A magnetic sensor chip must sit at a set distance and angle from the rotor of a small open motor. Each motor has three, so 3,000 holders a year.

Datum: the axis of a hexagon spacer, 6 mm across flats, that runs parallel to the shaft and may be turned to any angle. The holder must not touch it. "Inward" is level, towards the shaft's side.
- Rotor: 28 mm across, its axis 23 mm away, inward and 30 degrees up.
- Chip: 5.2 along the shaft, 3.6 high, 1.6 thick, square to the line to the rotor's axis, with a 1.5 mm gap.
- Coil seat, to which the holder is cemented: a 4 mm plate, its top face 5.5 mm below the datum and its edge 3.4 mm inward.
- Leads: a flat sleeve, 7 x 3.2 mm and 12.5 long, hangs down on the side away from the rotor and needs support.
- No adjustment at assembly.

With no adjustment allowed, the outline itself has to place the chip. A flat profile can do that, so the holder is laser cut from 4 mm acrylic and needs nothing more.

A step fits over the corner of the coil seat, 6 mm along its top face and 4 mm down its edge, which fixes height, distance and angle together. At the rotor end a ledge takes the chip's back and its lower side, so glue only has to hold it there. The wall behind the chip is 2 mm thick.

The spacer measures 6.9 mm across corners. I cut the holder away to a radius of 3.8 mm round it, which leaves over 0.3 mm at any angle. The outer side is a straight upright face, also 3.8 mm from the datum, and the lead sleeve is glued along it so that a tug on the wires doesn't reach the chip's legs.

The model, in OpenSCAD:

```openscad
// Sensor holder. Its step sits on a coil seat's edge, and its ledge sets the chip's gap and angle; the leads are glued to its outer side.

$fn = 96;

thin = 4;
spacer_r = 23;
seat_r = 17;
cage_w = 33;
band_d = 28;
spacer_at = spacer_r * [cos(-30), sin(-30)];
sensor_gap = 1.5;  // to the rotor
sensor_h = 3.6;
sensor_t = 1.6;
chip_r = band_d / 2 + sensor_gap + sensor_t / 2 - spacer_r;
holder_r = 3.8;  // clear of the spacer, however that is turned
holder_foot = 6;
holder_wall = 2;

edge = cage_w / 2 - spacer_at.x;
face = -seat_r - spacer_at.y;

// a point given from the chip's centre, along its thickness and height
function chip_at(x, y) =
    (chip_r + x) * [cos(-30), sin(-30)] + y * [-sin(-30), cos(-30)];

ledge = [
    chip_at(sensor_t / 2 + holder_wall, sensor_h / 2),
    chip_at(sensor_t / 2, sensor_h / 2),
    chip_at(sensor_t / 2, -sensor_h / 2),
    chip_at(-sensor_t / 2, -sensor_h / 2),
    chip_at(-sensor_t / 2, -sensor_h / 2 - holder_wall)
];

module holder() {
    linear_extrude(thin)
        difference() {
            polygon(concat(ledge, [
                [edge - holder_foot, face],
                [edge, face],
                [edge, face - thin],
                [holder_r, face - thin],
                [holder_r, -holder_r / 2],
                [0, 0]
            ]));
            circle(holder_r);
        }
}

holder();
```
